Needed 9,000 times a year, this sliding piece locks a robot joint's motor when power fails, by standing in the way of a star wheel that pushes sideways with up to 80 N. It runs in a 7 mm reamed bore in cast aluminium: from the bore's floor at z = 0 the mouth is at z = 10.7, the star turns between z = 11.5 and 13.5, and the reaming stops 0.5 mm above the floor, where the hole is 6.8 mm. A spring of 3.5 mm outside diameter and 11 mm free length stands on the floor and lifts it, while a 2 mm solenoid rod above pushes it down by 2.5 mm until its top is at z = 11; it must not touch the floor then, and the air is dry and free of grease.

The pin has to slide on a fraction of a newton, yet take a sideways blow. It is turned from C45, hardened and ground to 6.96 mm, which leaves 0.04 mm of play in the bore.

At 10.5 mm long, it stands 0.5 mm above the floor when pushed down, so the solenoid always reaches its own seat. Raised, its top is level with the star's upper face at z = 13.5, and 7.1 mm of its ground length is still guided. The push acts only 1.8 mm beyond the bore's mouth, so the pin hardly tips.

A well 4 mm across and 5 mm deep takes the spring, which would otherwise have no room under the pin. The lower edge has a 0.6 mm chamfer to clear the unreamed end of the bore. The upper edge is broken by only 0.15 mm, to keep a full flank against the star.

CAD program (build123d, mm):

```python
"""Large brake pin. Here z = 0 is its lower end, which stands 0.5 mm above the bore's floor when pushed down, and 3 mm when raised."""

import math
from collections import namedtuple
from build123d import *

Plug = namedtuple("Plug", "series spot angle lead")  # a JST socket on a board, and the free length of the wires at its plug


class Large:
    name = "Large"
    r, port_r, wall, blend = 59, 58, 2.8, 5
    port, end, out = 61, -62, -76  # lip of the side port, end of the barrel, lip of the next link
    rim, rim_slope = 43, 16
    cap_top, cap_slope, cap_lean, cap_round, cap_wall = 60.5, 10, 13, 5, 2.2
    band = 13
    # Keyhole coupling
    flange_r, flange_t, sink, neck_r, port_bore, spigot_r, hollow = 56.5, 5, 1.5, 45, 44, 43.5, 40
    m, coupling_r, group, group_pitch, coupling_screw, tap, keyhole, boss_r = 4, 50, 5, 22.5, 14, 9.5, 9, 4
    alignment_at, alignment_back, alignment_r, alignment_screw, alignment_boss = 90 + 1.5 * group_pitch, 4.5, 57.8, 20, 5.4  # the alignment screw's angle, distance behind the lip, seat, length and boss
    # Strain wave gear, size 25
    gear, gear_r, seat, brim, outer_ring, ring, ring_r, pitch_r, cam_bore = 25, 55, -31, 3, 19.5, 11, 42.5, 31.75, 28
    gear_screws, gear_screw_r, gear_screw, ring_screw_r, ring_screw, ring_screw_sink = 12, 51, 30, 38.5, 25, 4.5
    # Motor and shaft
    stator_r, stack_z, stack, winding, gap_r, rotor_bore, sleeve = 42.5, -23, 18, 6, 26, 30, 3.2
    bearing, bearing_z, lip_bore, rear_wall, lip = (6805, 25, 37, 7), 2.5, 31, 4, 12.5
    shaft_bore, press, axle, axle_bore, bush, bush_bore = 21, 0.03, 19, 16, 22, 19.14
    shield_r, shaft_seal = 47.5, (37, 4)
    # Brake, encoders and board
    hub, hub_face, star_t, star_arms, arm_w, clip = 30, 14.5, 2, 6, 9, (28.6, 1.5)
    lining_d, lining_t, spring_d, spring_high, spring_free, spring_force = 42, 0.8, 36.4, 1.5, 3.6, 160  # two faces at a friction of 0.35 slip at 2 N m
    post_z, riser, board_r, disc_r, pin_long, guide_deep = 9, 15, 54.2, 25, 10.5, 10.7
    posts = [(37, 35, 18), (37, -35, 18), (-32, 35, 6), (-32, -35, 6)]  # x, y, last standoff
    dowel_at, dowel_gap, cap_ribs, cap_rib = 105, 0.3, (25, 85, 148), 4
    reader_at, solenoid_at, key_at, notch = 180, 108, 205, (44, 14)
    plugs = {"axle power": Plug("VH", (34, 3), 90, 50), "port power": Plug("VH", (35, -15), 90, 38), "axle bus": Plug("PH", (14, -46), 0, 70), "port bus": Plug("PH", (43.5, -24), 90, 45),
             "motor": Plug("VH", (36, 20), 90, 77), "wrist power": Plug("XH", (1, -46), 0, 68)}
    rated, peak = 108, 150  # N m; the gear bears 67 at 2000 rpm, a mean of 108, peaks of 157, and 284 in an emergency stop


class Small:
    name = "Small"
    r, port_r, wall, blend = 38, 37.2, 2.7, 5
    port, end, out = 46.7, -45, -53
    rim, rim_slope = 23.5, 22
    cap_top, cap_slope, cap_lean, cap_round, cap_wall = 54.5, 0, 3.6, 5, 2
    band = 7
    # Keyhole coupling
    flange_r, flange_t, sink, neck_r, port_bore, spigot_r, hollow = 36, 3.5, 1, 27.5, 27, 26, 17.5
    alignment_at, alignment_back, alignment_r, alignment_screw, alignment_boss = 0, 3.7, 37, 14, 6.4
    m, coupling_r, group, group_pitch, coupling_screw, tap, keyhole, boss_r = 3, 31.5, 4, 30, 10, 7, 7, 3.5
    # Strain wave gear, size 14
    gear, gear_r, seat, brim, outer_ring, ring, ring_r, pitch_r, cam_bore = 14, 35, -20, 2.5, 14, 7.5, 25, 17.8, 18
    gear_screws, gear_screw_r, gear_screw, ring_screw_r, ring_screw, ring_screw_sink = 8, 32, 22, 22, 20, 3.5
    # Motor and shaft
    stator_r, stack_z, stack, winding, gap_r, rotor_bore, sleeve = 25, -14.5, 10, 4, 15, 20, 2.6
    bearing, bearing_z, lip_bore, rear_wall, lip = (6802, 15, 24, 5), 1, 20, 3, 7.5
    shaft_bore, press, axle, axle_bore, bush, bush_bore = 11.5, 0.02, 10, 8, 12, 10.12
    shield_r, shaft_seal = 29, (26, 4)
    # Brake, encoders and board
    hub, hub_face, star_t, star_arms, arm_w, clip = 20, 9, 1.5, 4, 6, (19, 1.2)
    lining_d, lining_t, spring_d, spring_high, spring_free, spring_force = 28, 0.5, 24.4, 1, 2.4, 40  # two faces at a friction of 0.35 slip at 0.34 N m
    post_z, riser, board_r, disc_r, pin_long, guide_deep = 7, 10, 34.2, 15, 6.5, 7
    posts = [(30.3 * math.cos(math.radians(a)), 30.3 * math.sin(math.radians(a)), 13) for a in (60, 180, 300)]
    dowel_at, dowel_gap, cap_ribs, cap_rib = 112.5, 1.5, (22, 76, 152), 3
    reader_at, solenoid_at, key_at, notch = 232, 132, 160, (26, 10)
    plugs = {"axle power": Plug("XH", (1, 28.5), 0, 55), "port power": Plug("XH", (22, -16.6), 90, 41), "axle bus": Plug("PH", (3, -28), 0, 55), "port bus": Plug("PH", (20.5, -3), 90, 41),
             "motor": Plug("XH", (22, 16.6), 90, 62)}
    rated, peak = 11, 28  # N m; the gear bears 7.8 at 2000 rpm, a mean of 11, peaks of 28, and 54 in an emergency stop


BOARD_T, STANDOFF, TOP_PLATE_T = 1.6, 15, 1
DISC_RISE = 4.4
READER_HIGH = 8.4
SOLENOID_OUT = 6.5
PLUNGER = 2
BRAKE_PIN = 7
BRAKE_GAP = 0.5
PIN_WELL = (4, 5)
PIN_TOE = 0.6
PIN_OVERTRAVEL = 0.5  # room under the brake pin, so that the solenoid's plunger always reaches its own seat
PRESSURE_RING_T = 1
SHIELD_T = 1
LEAD_IN = 0.5
SHIELD_SUNK = 0.2  # the grease shield lies behind the gear's seat, so that the gear is clamped on metal alone
for j in (Large, Small):
    j.face = j.out - j.sink  # the output flange sinks into the next link's port
    j.outer_z = j.seat - j.brim - j.outer_ring
    j.ring_z = j.outer_z - j.ring
    j.front_z = j.ring_z - j.bearing[3]
    j.stack_top = j.stack_z + j.stack
    j.bearing_top = j.bearing_z + j.bearing[3]
    j.board_z = j.post_z + j.riser
    j.board_top = j.board_z + BOARD_T
    j.dowel_r, j.dowel_z = j.board_r - 3, j.board_z - j.dowel_gap
    j.disc_z = j.board_top + DISC_RISE
    j.magnet_z = j.board_top + READER_HIGH
    j.plate_z = j.board_top + STANDOFF
    j.plate_top = j.plate_z + TOP_PLATE_T
    j.star_z = j.hub_face + j.lining_t
    j.pressure_z = j.star_z + j.star_t + j.lining_t
    j.clip_z = j.pressure_z + PRESSURE_RING_T + j.spring_high
    j.star_r = j.disc_r + SOLENOID_OUT - PLUNGER / 2 - BRAKE_GAP
    j.pin_top = j.star_z - BRAKE_GAP
    j.pin_z = j.pin_top - j.pin_long
    j.pin_floor = j.pin_z - PIN_OVERTRAVEL
    j.guide_top = j.pin_floor + j.guide_deep
    j.shield_z = j.seat + SHIELD_SUNK
    j.seal_z = j.shield_z + SHIELD_T - j.shaft_seal[1] - LEAD_IN


def outline(*corners):
    """A closed sketch through corners (x, y), (x, y, "C", chamfer) or (x, y, "R", radius)."""
    with BuildSketch(mode=Mode.PRIVATE) as sketch:
        with BuildLine():
            Polyline(*[c[:2] for c in corners], close=True)
        make_face()
        for x, y, kind, size in (c for c in corners if len(c) == 4):
            (chamfer if kind == "C" else fillet)(sketch.vertices().sort_by_distance((x, y, 0))[0], size)
    return sketch.sketch


def turned(section, mode=Mode.ADD):
    """Revolves a section (radius, z) about z."""
    return revolve(Plane.XZ * section, Axis.Z, mode=mode)


def brake_pin_section(j, stock=0.0):
    r, (well, deep) = BRAKE_PIN / 2 - 0.02 + stock, PIN_WELL
    return outline((well / 2, 0), (r, 0, "C", PIN_TOE + stock), (r, j.pin_long, "C", 0.15 + stock), (0, j.pin_long), (0, deep), (well / 2, deep))


j = Large

with BuildPart() as pin:
    turned(brake_pin_section(j))

result = pin.part
```
